A pipe wrench pulls its work tight with a chain of flat links. Two of these plates, one on each side, close every second link and hold its two pins.

- Pins: 13.5 mm apart. Each has a 5.6 mm seat, ground to +0/−0.008, running 1.35 mm outward from a 6.2 mm shoulder and then tapering down.
- The plate must stay on by itself, against the shoulder; the pin ends beyond it have to remain plain.
- Room outward: a fixed face stands 1.85 mm from the shoulder.
- Room lengthwise: identical plates follow in the same layer, their nearest pins 13.5 mm from this plate's.
- Pull: 7.5 kN on the pair.
- Between the pins, one edge is pressed on a fixed steel saddle of 8 mm radius, with up to 8.7 kN on the pair. The saddle's centre is about 14.8 mm from one pin's centre.
- Oily, damp, gritty surroundings.
- Quantity: 560,000 a year.

With plain pin ends there can be no rivet head, so the fit has to hold the plate. I make the holes 5.5 mm, +0.065/0: the largest is still 0.027 mm tight on the smallest seat. A pierced hole is too rough for that, so it is pierced at 5.15 mm and shaved in the same die. Over half a million plates a year justify the tool.

The plate is C45 strip, 1.5 mm thick, which leaves 0.35 mm to the fixed face. Its eyes have 6.25 mm radius, so neighbours in the layer clear by 1 mm. Beside the holes the pair carries 7,500 / (2 × 1.5 × 7.0), or 357 MPa.

The edges are waisted to 10 mm radius, so the 8 mm saddle nests in them; a straight edge would see √5 times the contact pressure. Both edges are alike, so the plate can't be fitted wrong way round. It is hardened, tumbled and blackened.

The model, in FreeCAD:

```python
"""Outer plate."""

from math import sqrt
import FreeCAD as App
import Part
from FreeCAD import Vector

PITCH = 13.5
OUTER_T = 1.5
PLATE_R = 6.25
WAIST_R = 10
WAIST_Y = sqrt((PLATE_R + WAIST_R) ** 2 - (PITCH / 2) ** 2)
STEP_D = 5.6
OUTER_HOLE = STEP_D - 0.1
thickness = OUTER_T
hole = OUTER_HOLE

# Where the waist arcs run tangent into the round ends
tangent_x = PITCH / 2 * WAIST_R / (PLATE_R + WAIST_R)
tangent_y = WAIST_Y * PLATE_R / (PLATE_R + WAIST_R)

top_left = Vector(-tangent_x, tangent_y, 0)
top_right = Vector(tangent_x, tangent_y, 0)
bottom_right = Vector(tangent_x, -tangent_y, 0)
bottom_left = Vector(-tangent_x, -tangent_y, 0)

outline = Part.Wire([
    Part.Arc(top_left, Vector(0, WAIST_Y - WAIST_R, 0), top_right).toShape(),
    Part.Arc(top_right, Vector(PITCH / 2 + PLATE_R, 0, 0), bottom_right).toShape(),
    Part.Arc(bottom_right, Vector(0, WAIST_R - WAIST_Y, 0), bottom_left).toShape(),
    Part.Arc(bottom_left, Vector(-PITCH / 2 - PLATE_R, 0, 0), top_left).toShape(),
])
result = Part.Face(outline).extrude(Vector(0, 0, thickness))

for x in (-PITCH / 2, PITCH / 2):
    result = result.cut(Part.makeCylinder(hole / 2, thickness + 2, Vector(x, 0, -1)))

Part.show(result)
```
